On the side of a linear motor's carriage, this part holds two nine-way D-sub connectors side by side and shelters their leads; x = 0 is the carriage's side face, y runs back from the connectors' seat, and z = 0 is the connectors' mid-height. The connectors stand at x 8.25 and 21.25, each with a 12.5 × 30.8 mm flange, 4-40 UNC locks at z ±12.5 and solder cups reaching 7 mm back, and their shells must be earthed to the carriage, which offers a bare seat and M3 threads at y 15.8, z ±12. Leads, an earth screw and two 14 mm pins come out of the carriage within y 7.5 to 24 and z ±7.9, and must be reached from behind; the bed lies at z −17.25, the carriage's top at z 17.75, a snagged cable pulls with 100 N along y, and 400 a year are built.

The box has to conduct, hold fine threads and take a cable snag, so it is milled from 6061 bar. It is clear anodised, with the connector seats, the carriage face and the threads masked to earth the shells.

It measures 29.5 × 25 × 31.5 mm, and its front face holds both flanges. A window 24.5 × 20 mm and 11 mm deep clears the solder cups and lets the leads be drawn out for soldering.

From behind, a room 16 mm high and 19.5 mm deep opens toward the carriage too, so it drops over the pins and earth screw. It meets the window inside.

Solid metal remains above and below the room for the two mounting screws. Their heads are sunk 18.5 mm from the outer side, so M3 × 16 screws reach 5 mm into the carriage. At 100 N on the outer connector each sees about 100 × 21.25 / 15.8 / 2 = 67 N. Two M2.5 threads at the back take a cover.

CAD program (OpenSCAD, mm):

```openscad
// Connector box. x = 0 is the middle of its width, 14.75 mm out from the carriage's side face;
// y = 0 is the connectors' seat, and z = 0 their mid-height.

$fn = 96;

UNC_4_40 = 2.85;
CORE = [[2.5, 2.05], [UNC_4_40, 2.25]];  // thread diameter, core diameter
CLEAR = 3.4;
HEAD_BORE = 6;
THREAD_DEPTH = 6;  // of the blind holes for the connectors' locks
RUN_OUT = 1;  // drilled beyond a blind thread
EDGE = 0.3;
BOX_W = 29.5;
BOX_H = 31.5;
BOX_L = 25;
WINDOW = [24.5, 20];  // it clears the solder cups and their sleeves
WINDOW_DEPTH = 11;
WINDOW_R = 3.2;
ROOM_H = 16;
ROOM_DEPTH = 19.5;
ROOM_WALL = 5.5;
ROOM_R = 3.5;
BOX_HOLE_Y = 15.8;
BOX_ROW = 12;
BOX_SINK = 18.5;
BOX_HOLES = [for (s = [-1, 1]) [BOX_HOLE_Y, s * BOX_ROW]];
COVER_HOLES = [[12, 8.7], [-11, -11.5]];
COVER_DEPTH = 4.7;
DSUB_XS = [-6.5, 6.5];
DSUB_POSTS = 25;
POSTS = [for (x = DSUB_XS, s = [-1, 1]) [x, s * DSUB_POSTS / 2]];
TO_SIDE = [0, 90, 0];
TO_NEAR = [90, 0, 0];
TO_FAR = [-90, 0, 0];
eps = 0.01;


module places(points, turn) {
    for (p = points)
        translate(p) rotate(turn) children();
}

// A hole from the origin down along -z.
module drill(d, depth) {
    translate([0, 0, -depth]) cylinder(d = d, h = depth + eps);
}

// Blind threads.
module tapped(points, turn, d, depth) {
    places(points, turn) {
        drill(d, depth);
        drill(lookup(d, CORE), depth + RUN_OUT);
    }
}

module counterbored(points, turn, sink, through) {
    places(points, turn) {
        drill(CLEAR, through + eps);
        drill(HEAD_BORE, sink);
    }
}

module rounded_rectangle(size, r) {
    offset(r = r) square([size[0] - 2 * r, size[1] - 2 * r], center = true);
}

// The edges around the near and the far face are chamfered.
module body() {
    hull() {
        translate([-BOX_W / 2, EDGE, -BOX_H / 2])
            cube([BOX_W, BOX_L - 2 * EDGE, BOX_H]);
        translate([-BOX_W / 2 + EDGE, 0, -BOX_H / 2 + EDGE])
            cube([BOX_W - 2 * EDGE, BOX_L, BOX_H - 2 * EDGE]);
    }
}

difference() {
    body();

    translate([0, -eps, 0]) rotate(TO_FAR)
        linear_extrude(WINDOW_DEPTH + eps)
            rounded_rectangle(WINDOW, WINDOW_R);

    // room for the leads, open toward the carriage
    translate([-ROOM_WALL, BOX_L - ROOM_DEPTH, 0]) rotate(TO_FAR)
        linear_extrude(ROOM_DEPTH + eps)
            rounded_rectangle([BOX_W, ROOM_H], ROOM_R);

    tapped([for (p = POSTS) [p[0], 0, p[1]]], TO_NEAR, UNC_4_40, THREAD_DEPTH);
    tapped([for (p = COVER_HOLES) [p[0], BOX_L, p[1]]], TO_FAR, 2.5, COVER_DEPTH);
    counterbored([for (p = BOX_HOLES) [BOX_W / 2, p[0], p[1]]], TO_SIDE, BOX_SINK, BOX_W);
}
```
